This is the main deck of a small four-rotor aircraft, 200 a year. From the aircraft's centre (x sideways, y aft, mm) it takes M3 screws for the arms at (±22.6, ±33.9) and (±33.9, ±22.6), for boards on a 30.5 square, and for posts at x ±14.5, y -103, -47, 47, 100, 128 and x ±44, y -103, -70. A board needs M2.5 screws at x ±11.5, y -93.5, -56.5. Screws from below need M3 threads at (±33.5, ±10), (-1.5, -89.5), (-1.5, -81) and (±13.5, 82). Two 6.3 mm leads pass at y 74 and 90, a 7.9 x 2.7 plug at (-3.3, -99.3), cables at y -46, and a tie round a 12.5 capacitor at y 49. Each arm lifts 36 N at radius 210, and a plug at y 82 is pulled down with 100 N.

Everything asked for is a hole in one plane, so the part is a flat plate, routed from 6061-T6 sheet and anodised. It is 3 mm thick. The plug's pull bends the tail: near y 48 the holes leave about 27 mm of metal, and 100 × 34/(27 × 3²/6) = 84 MPa, against a yield of about 276.

The outline follows the fittings. It is 37 mm wide in the tail and just ahead of the hub, 80 across the arm roots, and 95 at the front, where posts stand at x ±44. Its inside corners have radii of 3 mm or more, which a cutter can follow.

The threads for screws from below are press nuts in 4.2 mm holes, since 3 mm of aluminium gives an M3 thread little depth. The main leads share one slot, 10.3 mm wide. A 20 mm hole in the middle and windows in nose and tail save weight.

CAD program (build123d, mm):

```python
"""Bottom plate."""

import math
from build123d import *

PLATE_T = 3
M25_CLEAR = 2.7
M3_CLEAR = 3.2
CLINCH_HOLE = 4.2
SPINE = 18.5                            # half the width of the tail and of the neck ahead of the hub
NOSE_Y, NOSE_RECESS, TAIL_Y = -107, 3.5, 132
HUB_X, HUB_Y, HUB_CUT = 40, 38, 10.5
WING_X, WING_REAR = 47.5, -66
POST_X, FRONT_ROW, BELLY_ROW = 14.5, -103, 47
TAIL_ROWS = (100, 128)
WING_POST_X, WING_ROW = 44, -70
CABLE_SLOT_Y = -46
SERVO_SLOT, SERVO_SLOT_SIZE = (-3.3, -99.3), (11, 4.6)      # passes the servo's own 7.9 x 2.7 plug


def pair(x, *rows):
    return [(side * x, y) for y in rows for side in (-1, 1)]


NOSE_POSTS = pair(POST_X, FRONT_ROW, -BELLY_ROW)
TAIL_POSTS = pair(POST_X, *TAIL_ROWS)
WING_POSTS = pair(WING_POST_X, FRONT_ROW, WING_ROW)
REAR_POSTS = pair(POST_X, BELLY_ROW)
ARM_SCREW_U, ARM_SCREW_V = 40, 8
STACK_PITCH = 30.5                      # the standard board pattern
STACK = pair(STACK_PITCH / 2, -STACK_PITCH / 2, STACK_PITCH / 2)
NEAR, FAR = (ARM_SCREW_U - ARM_SCREW_V) / math.sqrt(2), (ARM_SCREW_U + ARM_SCREW_V) / math.sqrt(2)
HUB_POSTS, HUB_NUTS = pair(NEAR, -FAR, FAR), pair(FAR, -NEAR, NEAR)
TIE_T = 1
CAPACITOR_D, CAPACITOR_L, CAPACITOR_Y = 12.5, 20, 39
REG_Y = -75
REG_HOLES = pair(11.5, -18.5, 18.5)
SERVO_X = -12
LUG_Z = 16
HOUSING_FACE = SERVO_X + LUG_Z
HOUSING_NECK = 11
HOUSING_HOLES = [(HOUSING_FACE - HOUSING_NECK / 2, y) for y in (-89.5, -81)]        # screwed from below
BRACKET_HOLES = [(33.5, -10), (33.5, 10)]
MAIN_Y = 82
MAIN_PITCH = 16
MAIN_LEAD_D = 6.3
HOLDER_HOLES = pair(13.5, MAIN_Y)
UP = (0, 0, 1)


def outline(corners, plane=Plane.XY):
    """A flat shape through corners (x, y) or (x, y, radius)."""
    with BuildSketch() as sketch:
        Polygon(*[corner[:2] for corner in corners], align=None)
        for x, y, radius in (corner for corner in corners if len(corner) == 3):
            fillet(sketch.vertices().sort_by_distance((x, y, 0))[0], radius)
    return plane * sketch.sketch


def both_sides(half):
    return half + [(-x, *rest) for x, *rest in reversed(half)]


NOSE_EDGE = [(8, NOSE_Y + NOSE_RECESS, 3), (11.5, NOSE_Y, 3)]
HUB_EDGE = [(HUB_X - HUB_CUT, -HUB_Y, 3), (HUB_X, HUB_CUT - HUB_Y, 3), (HUB_X, HUB_Y - HUB_CUT, 3), (HUB_X - HUB_CUT, HUB_Y, 3)]
TAIL_EDGE = [(SPINE, HUB_Y, 5), (SPINE, TAIL_Y, 4)]

with BuildPart() as plate:
    wing = [(WING_X, NOSE_Y, 3.5), (WING_X, WING_REAR, 3.5), (SPINE, WING_REAR, 6), (SPINE, -HUB_Y, 5)]
    extrude(outline(both_sides(NOSE_EDGE + wing + HUB_EDGE + TAIL_EDGE)), PLATE_T, dir=UP)
    with BuildSketch():
        with Locations(*NOSE_POSTS, *TAIL_POSTS, *WING_POSTS, *REAR_POSTS, *HUB_POSTS, *HUB_NUTS, *STACK):
            Circle(M3_CLEAR / 2)
        with Locations(*[(x, REG_Y + y) for x, y in REG_HOLES]):
            Circle(M25_CLEAR / 2)
        with Locations(*[(side * x, y) for x, y in BRACKET_HOLES for side in (-1, 1)], *HOUSING_HOLES, *HOLDER_HOLES):
            Circle(CLINCH_HOLE / 2)
        with Locations((0, CABLE_SLOT_Y)):
            SlotOverall(18, 7)
        with Locations(SERVO_SLOT):
            RectangleRounded(*SERVO_SLOT_SIZE, 1.8)
        with Locations(*pair(CAPACITOR_D / 2 + TIE_T / 2, CAPACITOR_Y + CAPACITOR_L / 2)):
            Circle(M3_CLEAR / 2)
        with Locations((0, MAIN_Y)):                # the main leads
            SlotCenterToCenter(MAIN_PITCH, MAIN_LEAD_D + 4, rotation=90)
        with Locations((0, sum(TAIL_ROWS) / 2 + 1)):        # lightening windows
            RectangleRounded(18, 24, 5)
        with Locations((0, WING_REAR)):
            RectangleRounded(18, 14, 5)
        Circle(10)
    extrude(amount=PLATE_T, mode=Mode.SUBTRACT)

result = plate.part
```
